Users in work gloves open a coupler's locking lever by pulling on this part. It hangs from the lever's tip, through a round hole 5.4 mm in diameter in metal 5 mm thick. The lever runs on 13 mm past the hole's centre, and the part must swing freely round that end.

It also stores a small wire clip, whose eye is 5.5 mm wide inside; the clip is slipped on and off by hand. A hard pull is 150 N.

It is fitted last, to a finished lever, and should need no joining afterwards. It lives outdoors, in mud and rain. Quantity: 40,000 a year.

A split ring needs no weld or rivet: its turns are spread, and it is wound through the hole. That calls for spring steel, which closes again afterwards.

The wire is 2 mm thick and coiled to a mean radius of 16 mm. This leaves 30 mm inside, enough for a gloved finger and for the 13 mm of lever beyond the hole.

It has 1.75 turns, so the ends overlap by three quarters of a turn and the ring cannot work its way out easily. The pitch is 2.05 mm, which leaves the turns only 0.05 mm apart. Side by side they measure 4.05 mm and run freely through both the 5.4 mm hole and the clip's eye.

The ring is zinc plated against rust, then baked, because plating can make spring wire brittle. The yellow passivation comes last, since baking would spoil it. The 150 N pull is to be tested.

CAD program (FreeCAD, mm):

```python
"""Pull ring."""

import math

import FreeCAD as App
import Part
from FreeCAD import Vector

RING_R, RING_WIRE, RING_PITCH, RING_TURNS = 16, 2, 2.05, 1.75  # an even helix without a crossover

height = RING_PITCH * RING_TURNS
coil = Part.makeHelix(RING_PITCH, height, RING_R)
tangent = Vector(0, 2 * math.pi * RING_R, RING_PITCH)
profile = Part.Wire(Part.makeCircle(RING_WIRE / 2, Vector(RING_R, 0, 0), tangent))
ring = Part.Wire(coil.Edges).makePipeShell([profile], True, True)
ring.translate(Vector(0, 0, -height / 2))

result = ring
Part.show(result)
```
